Inside a crawler's hull, electronics sit above greased gears. This part carries them, cools them and keeps grease off. Datum: its underside, mid-plane, middle of the wheelbase; +y rearward.
- Rests on, and gives heat to, a lift frame (M3 at ±24, −67.2), a motor plate (M3 at ±16.2, 95.7) and a hull pedestal at y 139.7.
- Boards, undersides 6.4 up: M3 at (±27, −26 and 42) and (±27, 54 and 96). Thermal pads 14 × 20 × 4, squeezed to 3.4, go under two hot chips.
- Converter 58 × 61 on top, y 133: M3 from below at ±24.1, ±25.4 from its middle.
- Below: chain blades, M3 at (±24, −17 and −7), and their M4 set screws at (±31.5, −68).
- Gears rise less than 1 mm into it at (±25, 139.7), under the converter, and a 14 mm wide sector rises through it at x 10.5, ahead of y −62.
- Motor wires pass at y −35.5.
- Hull walls at x ±37, y 170.
- 60 a year.

Heat and mounting points pull the same way here: one aluminium plate that touches everything solid below it. The converter stands flat on it right above the hull's pedestal, so its heat has a short way through the plate into the hull. But no screw pulls the plate onto the pedestal: the nearest are 44 mm ahead, and an air gap of 0.1 mm over its 14 × 31 top would cost about 9 K/W. So that top gets thermal paste before the plate goes on: at 1 W/mK, the same gap costs only about 0.2 K/W. The paste is renewed whenever the plate has been lifted off.

I mill it from plate, because the eight board bosses must stand up from a flat of 3 mm. Their tops lie 6.4 above the tray's underside, which leaves exactly the 3.4 that the pads fill. Its 72 mm width leaves 1 mm to each side wall, so little grease gets past there. At the rear wall 5 mm stay open, but only the converter stands next to that gap, and it is potted. The front end, at y −74, stops 91 mm short of the front wall, so the front sprockets turn uncovered. At 40 rpm they don't fling their grease, and the first board starts 44 mm behind that end.

Openings are kept as small as their jobs allow. Two windows of 10 × 24 clear the gears, a notch 18 wide clears the sector, and one slot of 36 × 9 passes all motor wires. The M4 set screws have their threads in the plate itself. Screws that hold it down are countersunk from above, and the converter's from below.

The part in CadQuery (millimetres):

```python
"""Tray. Carries the boards and the converter, leads their heat through motor plate, lift frame and pedestal into the hull, and keeps the grease from them."""

import cadquery as cq

CLEARANCE = {1.6: 1.8, 2: 2.4, 2.5: 2.9, 3: 3.4, 4: 4.5, 5: 5.5, 6: 6.6}  # ISO 273
CHAIN_PITCH = 6.35
CHAIN_SPAN = 44
WHEELBASE = CHAIN_SPAN * CHAIN_PITCH
AXLE_Y = WHEELBASE / 2
MOTOR_X, MOTOR_BACK = 16.25, 50  # the second from the rear axle
MOTOR_Y = AXLE_Y - MOTOR_BACK
PLATE_TRAY_SCREWS = [(s * MOTOR_X, 6) for s in (1, -1)]
GUIDE_SCREW_X = 24
BLADE_SCREW_Y = (-17, -7)
TENSION_SCREW, TENSION_AT = (4, 16), (31.5, -68)  # 12 of its travel take up 3 of chain
BLADE_SCREWS = [(s * GUIDE_SCREW_X, y) for s in (1, -1) for y in BLADE_SCREW_Y]
TENSION_SCREWS = [(s * TENSION_AT[0], TENSION_AT[1]) for s in (1, -1)]
LOWER_PIVOT = (-89, 26)
WORM_X = 10.5
FRAME_WALL = (16.5, 27)
FRAME_TRAY_SCREWS = [(s * 24, sum(FRAME_WALL) / 2) for s in (1, -1)]
TRAY_X, TRAY_Y, TRAY_T, TRAY_BOSS, TRAY_SLOT = 36, (-74, 165), 3, (8, 6.4), (36, 9, -35.5)
TRAY_NOTCH, TRAY_WINDOW = (18, 13), (10, 24, 25)  # for the sector; for each bevel wheel: width, length, x
TRAY_SCREWS = [(x, y0 + y) for y0, spots in ((LOWER_PIVOT[0], FRAME_TRAY_SCREWS), (MOTOR_Y, PLATE_TRAY_SCREWS)) for x, y in spots]
DRIVE_BOARD = (62, 76)
CONTROL_BOARD = (62, 50)
BOARD_EDGE = 4
DRIVE_BOARD_Y = 8
CONTROL_BOARD_Y = 75
BOARD_SCREWS = [(s * (size[0] / 2 - BOARD_EDGE), y + t * (size[1] / 2 - BOARD_EDGE))
                for size, y in ((DRIVE_BOARD, DRIVE_BOARD_Y), (CONTROL_BOARD, CONTROL_BOARD_Y)) for s in (1, -1) for t in (1, -1)]
CONVERTER_HOLES = (48.3, 50.8)
CONVERTER_Y = 133
CONVERTER_SCREWS = [(s * CONVERTER_HOLES[0] / 2, t * CONVERTER_HOLES[1] / 2) for s in (1, -1) for t in (1, -1)]
SIDES = (1, -1)  # left, right


def countersunk(body, plane, spots, d):
    return (body.copyWorkplane(cq.Workplane(plane)).pushPoints(spots)
            .cskHole(CLEARANCE[d], d + 2 * 0.62 * d, 90))


notch = (cq.Workplane("XY", origin=(WORM_X, TRAY_Y[0], 0))
         .rect(TRAY_NOTCH[0], 2 * TRAY_NOTCH[1]).extrude(TRAY_T)
         .edges("|Z").fillet(4.2))
slot = cq.Workplane("XY", origin=(0, TRAY_SLOT[2], 0)).slot2D(*TRAY_SLOT[:2]).extrude(TRAY_T)
windows = (cq.Workplane("XY").pushPoints([(s * TRAY_WINDOW[2], AXLE_Y) for s in SIDES])
           .slot2D(TRAY_WINDOW[1], TRAY_WINDOW[0], 90).extrude(TRAY_T))
bosses = cq.Workplane("XY").pushPoints(BOARD_SCREWS).circle(TRAY_BOSS[0] / 2).extrude(TRAY_BOSS[1])

tray = (
    cq.Workplane("XY", origin=(0, sum(TRAY_Y) / 2, 0))
    .rect(2 * TRAY_X, TRAY_Y[1] - TRAY_Y[0])
    .extrude(TRAY_T)  # at assembly, thermal paste goes between its underside and the hull's pedestal, 14 x 31 round (0, AXLE_Y)
    .edges("|Z").fillet(6)
    .cut(slot).cut(notch).cut(windows)
    .union(bosses)
)
tray = (
    tray.copyWorkplane(cq.Workplane("XY", origin=(0, 0, TRAY_BOSS[1])))
    .pushPoints(BOARD_SCREWS + BLADE_SCREWS).hole(3)
    .copyWorkplane(cq.Workplane("XY", origin=(0, 0, TRAY_BOSS[1])))
    .pushPoints(TENSION_SCREWS).hole(TENSION_SCREW[0])
)
tray = countersunk(tray, cq.Plane((0, 0, TRAY_T), (1, 0, 0), (0, 0, 1)), TRAY_SCREWS, 3)
tray = countersunk(tray, cq.Plane((0, CONVERTER_Y, 0), (1, 0, 0), (0, 0, -1)), CONVERTER_SCREWS, 3)

result = tray
```
